- Job: the outer half of one rigid link in a folding chain. It clamps two lapped fabric hinge strips onto an inner block, and the user's hand rests on it.
- Datum: middle of the inner face. Hinge axes lie 18.5 mm either side of it, parallel to each other. The fabric needs about 4.5 mm bare at each axis to bend.
- Strips are 29.6 mm wide at most; the lap is 0.6 mm thick.
- Two M2 × 10 screws stand 13 mm apart on the middle line parallel to the hinges. Heads are 3.8 × 1.3 mm and must not stand proud. Threads lie 4.4 to 8.9 mm below the datum.
- Hard press: 100 N by hand.
- Indoors; 160 a year, without moulds.

Half of each 4.5 mm bending gap comes off each end, so the plate is 37 − 4.5 = 32.5 mm long. It is 30 mm wide to cover the strips.

PLA, filament-printed with the outer face on the bed, gives the hand a flat face with a 0.3 mm chamfer round it. The thickness of 4 mm takes a 2 mm deep screw recess, which hides the 1.3 mm head and leaves 2 mm beneath it. The screw then reaches 8 mm below the datum and engages 3.6 mm of thread.

A shallow groove, 8.5 mm wide narrowing to 5 mm and 2 mm deep, runs along the inner face between the screws. Over it the plate is 2 mm thick. With the whole 100 N on a 10 mm fingertip there, 100 × 8.5 / 8 = 106 N mm acts on 6.7 mm³, or 16 MPa, which PLA carries.

The model, in FreeCAD:

```python
"""Link plate."""

import FreeCAD as App
import Part
from FreeCAD import Vector

LINK_L, LINK_W, PLATE_T, CORNER_R, BED_CHAMFER = 32.5, 30, 4, 1, 0.3
GROOVE_W, GROOVE_FLOOR, GROOVE_DEPTH = 8.5, 5, 2
SCREW_PITCH = 13
HOLE_D, RECESS_D, RECESS_DEPTH, LEAD_IN = 2.4, 4.8, 2, 0.3
LINK_HOLES = [(0, side * SCREW_PITCH / 2) for side in (-1, 1)]
length = LINK_L
width = LINK_W
holes = LINK_HOLES
grooved = True

part = Part.makeBox(length, width, PLATE_T, Vector(-length / 2, -width / 2, 0))
part = part.makeFillet(CORNER_R, [e for e in part.Edges if e.BoundBox.ZLength > PLATE_T / 2])
part = part.makeChamfer(BED_CHAMFER, [e for e in part.Edges if e.CenterOfMass.z > PLATE_T - 0.01])

if grooved:  # runs from hinge to hinge between the screws
    profile = Part.makePolygon([
        Vector(-length, -GROOVE_W / 2, 0),
        Vector(-length, GROOVE_W / 2, 0),
        Vector(-length, GROOVE_FLOOR / 2, GROOVE_DEPTH),
        Vector(-length, -GROOVE_FLOOR / 2, GROOVE_DEPTH),
        Vector(-length, -GROOVE_W / 2, 0),
    ])
    part = part.cut(Part.Face(profile).extrude(Vector(2 * length, 0, 0)))

for x, y in holes:
    part = part.cut(Part.makeCylinder(HOLE_D / 2, PLATE_T, Vector(x, y, 0)))
    part = part.cut(Part.makeCylinder(RECESS_D / 2, RECESS_DEPTH, Vector(x, y, PLATE_T - RECESS_DEPTH)))
    part = part.cut(Part.makeCone(RECESS_D / 2, RECESS_D / 2 + LEAD_IN, LEAD_IN, Vector(x, y, PLATE_T - LEAD_IN)))

result = part.removeSplitter()
Part.show(result)
```
